The wrist gears of our robot run in a grease room in the forearm's right flank, and this part closes it. Datum is the wrist axis, x forward.

M5 threads are at x −194 on the middle line, and in pairs at x −147 (±44.5 mm), −85 (±45), −21 (±45) and 40 (±30). The room is open from x −187 to 40 and up to 80 mm high, and its front end is a half circle about the wrist axis. The flank is 86.5 mm high at x −202, 104.4 from −150 to −9, and 81 at its end, x 60.2, where both corners are rounded to a radius of 18. Don't overhang it.

A 0.5 mm gasket goes underneath. Two axle tips come within 1 mm of the cover's inner face. The forearm works close to machines, so nothing should stick out by more than 4 mm. Grease must go in at one end of the room and out at the other. Splashes outside, no load to speak of, 1,500 a year.

With the axle tips 1 mm away, the inside has to be flat, so a plain plate serves better than a ribbed casting and needs no pattern. I cut it by laser from 5052 aluminium, which is light out on the forearm and takes paint.

It is 262 mm long and 104 high at most, and follows the flank just inside its edge. Beside the gear room that leaves a sealing land 12 mm wide. It narrows to 9.8 mm just ahead of the wrist axis, and between the room and the nearest screw holes, at x −85 and −21, it is 2.25 mm.

The 6 mm thickness comes from the holes. Nine countersunk M5 heads lie flush, so that only the low plugs of the grease ports stand out, and the sinks are 2.85 mm deep, which leaves over 3 mm of metal under each head. Two M6 grease ports are tapped straight through, at x −177 and 33. They need the full 6 mm of thread for their plugs, and at opposite ends they push fresh grease past all the gears.

After drilling, the plate is tumbled and painted.

The part in CadQuery (millimetres):

```python
"""J5 gear cover. The wrist axis is at x = 615, y = 0, with x forward and y up; the inner face lies on z = 0 and the outside looks along +z."""

import cadquery as cq

CLEAR = {3: 3.4, 4: 4.5, 5: 5.5, 6: 6.6, 8: 9, 10: 11, 12: 13.5, 16: 18}


def both_sides(half):
    """An outline that is symmetric about its first axis, from its lower half."""
    return half + [(a, -b, *r) for a, b, *r in reversed(half)]


GEAR_COVER_OUTLINE = both_sides([(413, -43, 4), (465, -52, 150), (606, -52, 120), (675, -40.5, 18)])
GEAR_COVER_T = 6
GEAR_COVER_SCREWS = [(421, 0)] + both_sides([(468, -44.5), (530, -45), (594, -45), (655, -30)])
J5_PORTS = [(x, 0) for x in (438, 648)]


def sink_d(m):
    """The countersink for an ISO 10642 head."""
    return round(2.24 * m, 1)


cover = (
    cq.Workplane("XY")
    .polyline([(x, y) for x, y, _ in GEAR_COVER_OUTLINE])
    .close()
    .extrude(GEAR_COVER_T)
)
for corner_x, _, r in GEAR_COVER_OUTLINE[:4]:
    cover = cover.edges("|Z").filter(lambda e: abs(e.Center().x - corner_x) < 0.01).fillet(r)

cover = (
    cover.faces(">Z")
    .workplane(origin=(0, 0, GEAR_COVER_T))
    .pushPoints(GEAR_COVER_SCREWS)
    .cskHole(CLEAR[5], sink_d(5), 90)
)
cover = (
    cover.faces(">Z")
    .workplane(origin=(0, 0, GEAR_COVER_T))
    .pushPoints(J5_PORTS)
    .hole(6)
)

result = cover
```
